Wires for a motor inside a robot's wrist enter through a fixed, hollow pivot, round which the wrist swings ±135°. The guide asked for here turns with the wrist and keeps the wires off the pivot. Its datum is the floor of a recess in the wrist, 35 mm in diameter and 1.5 mm deep, round a 32 mm hole; a bearing closes the recess, and its inner ring stands still. The pivot's 20 mm bore begins 1.8 mm from the datum, with a 1 mm chamfer, and ends at 19 mm. Plugs of 12 x 8 mm must pass through, and the wires bend sharply on the wrist side. Yearly need: 1,000.

A plug of 12 x 8 mm measures 14.4 mm across its corners, so the bore is 17 mm. The outside is 19 mm, which leaves 0.5 mm all round inside the fixed pivot. A wall of 1 mm at that gap has to stay round, so I turn it from 6061.

The flange is 34.94 mm across and 1 mm thick. Retaining compound bonds it to the floor and wall of the recess before the bearing goes in; loose, it need not turn with the wrist, and could slide against the bearing's fixed inner ring. So bonded, in a recess 1.5 mm deep it stays 0.5 mm off the bearing. The sleeve is 19.5 mm long and so stands 0.5 mm out of the pivot, and the wires leave over an edge that turns with them.

On the wrist side the bore opens in a 3 mm radius for the bend; the other mouth has 0.5 mm. That large radius would leave only 0.24 mm of wall just behind the flange, so a 1.5 mm cone thickens the outside there. The pivot's chamfer clears it.

The model, in build123d:

```python
"""Wrist sleeve. Turns with the wrist inside the pivot, so that the harness bends over a bell mouth that does not move against it."""

from build123d import *

LEAD_IN = 0.5
PLAY = 0.06
SLEEVE = (17, 19, 19.5)
SLEEVE_FLANGE = (35, 1)
SLEEVE_BELL = 3


def broken(outline, size=LEAD_IN):
    """An anticlockwise (r, z) outline with a lead-in chamfer on each square outside corner; a third number is that corner's own chamfer."""
    out = []
    for k, point in enumerate(outline):
        here = Vector(point[:2])
        back, on = ((Vector(other[:2]) - here).normalized() for other in (outline[k - 1], outline[(k + 1) % len(outline)]))
        leg = point[2] if len(point) > 2 else size
        sharp = here.X > 0 and leg and on.cross(back).Z > 0.99
        out += [(v.X, v.Y) for v in ((here + back * leg, here + on * leg) if sharp else (here,))]
    return out


def turned(outline, at=Location(), mode=Mode.ADD):
    """Revolves an (r, z) outline about the z axis of at."""
    with BuildSketch(Plane(at * Plane.XZ.location)) as section:
        Polygon(*outline, align=None)
    revolve(section.sketch, Axis(at), mode=mode)


def sleeve_outline(bell=0, lip=0):
    (bore, outside, length), (flange, thick) = SLEEVE, SLEEVE_FLANGE
    return broken([(bore / 2, 0, bell), ((flange - PLAY) / 2, 0), ((flange - PLAY) / 2, thick), (outside / 2 + 1.5, thick), (outside / 2, thick + 1.5), (outside / 2, length), (bore / 2, length, lip)], 0.3)


with BuildPart() as sleeve:
    turned(sleeve_outline())
    for end, radius in ((0, SLEEVE_BELL), (-1, LEAD_IN)):
        fillet(sleeve.faces().sort_by(Axis.Z)[end].inner_wires()[0].edges(), radius)

result = sleeve.part
```
